A crane lifts wire coils of up to 1,000 kg on a welded carrier, and four of these uprights link its foot to the arch with the lifting eye. Heights are from the top of the foot bars, which are 50 mm wide. Each upright's axis is 195 mm from the carrier's centre, inside a coil bore of 235 mm radius. At the top it meets a 50 mm square hollow member that leans inwards at 45°, and their axes cross at 815 mm. A 25 mm square brace meets its inner face at 529 or 618 mm. Reckon with an uneven lift in which two uprights carry everything, and with knocks from the coil. 160 are needed a year.

With two legs carrying the coil, each pulls 5 kN. A 50 x 50 x 3 mm hollow section has about 550 mm² of steel, so that is 9 MPa of tension. Bending at the welded corners adds an estimated 50 MPa, still far below the steel's 235, so strength is not the limit. The section is chosen to match the 50 mm foot bar and arch member, so the welds run edge to edge, and its wall stands up to knocks from the coil.

The outer face lies 220 mm from the centre, and its corners leave 14 mm to the coil's bore.

The leg is sawn square at the foot. The top is mitred at 22.5°, half of the 45° bend, so both members show the same cut face and close without a filler plate. On the axis it is 815 mm long, with the outer side about 10 mm longer and the inner about 10 shorter. S235 welds easily, and the leg is painted with the finished carrier.

CAD program (build123d, mm):

```python
"""Carrier leg."""

import math
from build123d import *

RING_W = 35
PEDESTAL_TOP = 445
TABLE_HUB_T = 15
DISC_T = 12
SPOKE = (40, 12)
DISC_Z = PEDESTAL_TOP + RING_W + TABLE_HUB_T
CARRIER_Z = DISC_Z + DISC_T + SPOKE[1]
BAR = 50
BAR_WALL = 3
SHOULDER = 72
ARCH_TOP = 1456


def rounded(*points):
    """A face through corners (x, y) or (x, y, radius)."""
    edges, ends = [], []
    for before, corner, after in zip(points[-1:] + points[:-1], points, points[1:] + points[:1]):
        at = Vector(*corner[:2])
        a, b = (Vector(*before[:2]) - at).normalized(), (Vector(*after[:2]) - at).normalized()
        radius, half = corner[2] if len(corner) > 2 else 0, math.radians(a.get_angle(b)) / 2
        reach = radius / math.tan(half) if radius else 0
        ends.append((at + a * reach, at + b * reach))
        if radius:
            edges.append(Edge.make_three_point_arc(ends[-1][0], at + (a + b).normalized() * (radius / math.sin(half) - radius), ends[-1][1]))
    edges += [Edge.make_line(a[1], b[0]) for a, b in zip(ends, ends[1:] + ends[:1]) if (a[1] - b[0]).length > 1e-6]
    face = Face(Wire.combine(edges)[0])
    return face if face.normal_at().Z > 0 else -face


def panel(x0, x1, y0, y1, radius=0):
    return rounded((x0, y0, radius), (x1, y0, radius), (x1, y1, radius), (x0, y1, radius))


def slab(face, z0, z1, mode=Mode.ADD):
    extrude(Pos(0, 0, z0) * face, amount=z1 - z0, dir=(0, 0, 1), mode=mode)


def box_tube(width, height, wall, length, start=0, end=0):
    """Hollow section along z; the ends may be mitred across its width."""
    extra = width if start or end else 0
    slab(panel(-width / 2, width / 2, -height / 2, height / 2, 1.5 * wall), -extra, length + extra)
    slab(panel(wall - width / 2, width / 2 - wall, wall - height / 2, height / 2 - wall, 0.5 * wall), -extra, length + extra, Mode.SUBTRACT)
    if extra:
        split(bisect_by=Plane((0, 0, 0), z_dir=(-math.tan(math.radians(start)), 0, 1)), keep=Keep.TOP)
        split(bisect_by=Plane((0, 0, length), z_dir=(-math.tan(math.radians(end)), 0, 1)), keep=Keep.BOTTOM)


length = ARCH_TOP - SHOULDER - CARRIER_Z - BAR
start = 0
end = 22.5

with BuildPart() as bar:
    box_tube(BAR, BAR, BAR_WALL, length, start, end)

result = bar.part
```
